- A wheel centre for a 50 kg indoor cart, carrying a foam-filled rubber tyre.
- Datum: the axle flange's face, outward positive.
- Axle: flange 50 mm across, pilot 20 mm across and 5 mm long, five M4 threads on a 19 mm radius. A 2 mm metal washer plate, 50 mm across, lies under the screw heads.
- Tyre: 166 mm outside; beads 68 mm apart over their outer faces, from −45 to +23; free bead bore 109 mm, to be stretched on and glued.
- Outer retaining ring: 118 mm across, seated at +23, with a spigot 89.6 mm across and 3 mm long. Five M3 threads on a 49 mm radius, midway between the axle screws, are reached from behind.
- Loads: 450 N radial, 12 N m drive torque.
- All four wheels use it: 80 a year.

Eighty pieces a year don't pay for a mould, and a rim with an undercut lip and an inner web would need much turning from solid. I print it in PA12 powder, which needs no supports inside the barrel.

The barrel is 112 mm across, so the 109 mm tyre bead stretches on and grips; glue keeps it from creeping round under the drive torque. Its wall is 3.5 mm. A fixed flange of 118 mm holds the inner bead. The outer end stays open for the tyre and has a 4 mm inward lip, bored 90 mm, which centres the retaining ring and takes its screws.

An 8 mm web joins the barrel to the axle by five spokes, 15 mm wide. The 450 N acts 15 mm behind the web's middle. The worst spoke takes about 2 / 5 × 450 × 15 = 2,700 N mm on 160 mm³, or 17 MPa, to be tested. The ring screws pass between the spokes, where a key can reach them from behind.

The model, in build123d:

```python
"""Rim. Z runs outward along the axle; the axle flange's face, the brief's datum, lies at z = 241."""

import math
from build123d import *

UP = (0, 0, 1)
CLEAR = {2: 2.4, 2.5: 2.9, 3: 3.4, 4: 4.5, 5: 5.5, 6: 6.6, 8: 9.0}


def polar(r, angle, z=0.0):
    return r * math.cos(math.radians(angle)), r * math.sin(math.radians(angle)), z


def circle_of(r, count, first=0.0, z=0.0):
    return [polar(r, first + 360 * k / count, z) for k in range(count)]


TYRE_X = 230
BEAD_W = 68
BEAD_D = 112
RIM_D = 118
RIM_WALL = 3.5
LIP_D = 90
RED_R = 49
WEB_X, WEB_T, WHEEL_BOLT_R, WHEEL_BOLTS = 241, 8, 19, 5


def outline(corners):
    """A face through corners (x, y) or (x, y, radius)."""
    edges, ends = [], []
    for k, corner in enumerate(corners):
        at, r = Vector(*corner[:2]), corner[2] if len(corner) > 2 else 0
        back, ahead = [(Vector(*corners[j % len(corners)][:2]) - at).normalized() for j in (k - 1, k + 1)]
        run = r / math.tan(math.radians(back.get_angle(ahead)) / 2)
        ends.append((at + back * run, at + ahead * run, -back))
    for (a, b, way), (c, _, _) in zip(ends, ends[1:] + ends[:1]):
        if (a - b).length > 1e-6:
            edges.append(Edge.make_tangent_arc(a, way, b))
        if (b - c).length > 1e-6:
            edges.append(Edge.make_line(b, c))
    face = Face(Wire(edges))
    return face if face.normal_at().Z > 0 else -face


def turned(*profile):
    """Revolves (diameter, z) corners about Z; a third number chamfers that corner."""
    points = []
    for k, corner in enumerate(profile):
        here = Vector(corner[0] / 2, corner[1])
        near = [Vector(profile[j % len(profile)][0] / 2, profile[j % len(profile)][1]) for j in (k - 1, k + 1)]
        points += [here + (n - here).normalized() * corner[2] for n in near] if len(corner) > 2 else [here]
    revolve(Plane.XZ * outline([(p.X, p.Y) for p in points]), Axis.Z)


def toward(way, points):
    """Places at the points, with their z along way."""
    return [Plane(Vector(p), x_dir=(0, 1, 0) if abs(way[0]) > 0.999 else None, z_dir=way).location for p in points]


def rod(way, points, d, length, mode=Mode.ADD):
    with Locations(*toward(way, points)):
        Cylinder(d / 2, length, align=(Align.CENTER, Align.CENTER, Align.MIN), mode=mode)


def drill(way, mouths, d, depth):
    """Holes from mouths on a face that looks along way."""
    rod(tuple(-v for v in way), mouths, d, depth, Mode.SUBTRACT)


with BuildPart() as rim:
    inner, outer, bore = TYRE_X - BEAD_W / 2, TYRE_X + BEAD_W / 2, BEAD_D - 2 * RIM_WALL
    turned((bore, inner - 3, 1), (RIM_D, inner - 3), (RIM_D, inner), (BEAD_D, inner), (BEAD_D, outer, 1), (LIP_D, outer), (LIP_D, outer - 4), (bore, outer - 4))
    rod(UP, [(0, 0, WEB_X)], 54, WEB_T)
    with BuildSketch(Plane.XY.offset(WEB_X)):
        with PolarLocations(38, WHEEL_BOLTS):
            Rectangle(30, 15)
    extrude(amount=WEB_T)
    drill(UP, [(0, 0, WEB_X + WEB_T)], 20.3, WEB_T)
    drill(UP, circle_of(WHEEL_BOLT_R, WHEEL_BOLTS, 0, WEB_X + WEB_T), CLEAR[4], WEB_T)
    drill(UP, circle_of(RED_R, WHEEL_BOLTS, 36, outer), CLEAR[3], 4)

result = rim.part
```
